Two small ball bearings carry an encoder's spindle, and their inner rings have to stand exactly 6 mm apart. Design what keeps them there.

The spindle is stainless steel, with a 10 mm journal that runs through both bearings. An M4 screw at its end clamps the whole row of inner rings against a shoulder. Take 3 kN for that clamp. The inner rings' end faces reach out to about 15 mm diameter. Beyond them come the seals, which must not be touched. A circlip that stands still between the bearings reaches in to about 17.6 mm. The part turns with the spindle at up to 2,000 rpm and is warm, clean and dry. We build 3,000 encoders a year.

A plain ring does the job. Its length is the one size that counts: 6 mm, with both ends square, because a skewed end would tilt the bearings when the screw is tightened.

The outside is 14 mm. It bears on the inner rings only and passes the standing circlip with 1.8 mm to spare. The bore is 10.1 mm, so it slides over the journal and the bearings alone do the centring. With 0.3 mm chamfers on every edge, the end faces run from 10.7 to 13.4 mm, about 51 mm². The screw's 3 kN makes 59 MPa there, which 303 stainless carries easily.

It is turned from bar. The same kind of steel as the spindle means that both lengthen alike when warm, so the spacer takes nothing from the clamp.

The part in CadQuery (millimetres):

```python
"""Inner spacer."""

import cadquery as cq

SMALL_BEARING = (10, 26, 8)  # 6000
SPACER_L, SPACER_PLAY = 6, 0.1  # between the inner rings
SPINDLE_NECK_D = 14


INNER_SPACER = (SMALL_BEARING[0] + SPACER_PLAY, SPINDLE_NECK_D, SPACER_L)
SPACER_EDGE = 0.3
bore, outside, length = INNER_SPACER

ring = (
    cq.Workplane("XY")
    .circle(outside / 2)
    .circle(bore / 2)
    .extrude(length)
    .faces("<Z or >Z")
    .edges()
    .chamfer(SPACER_EDGE)
)

result = ring
```
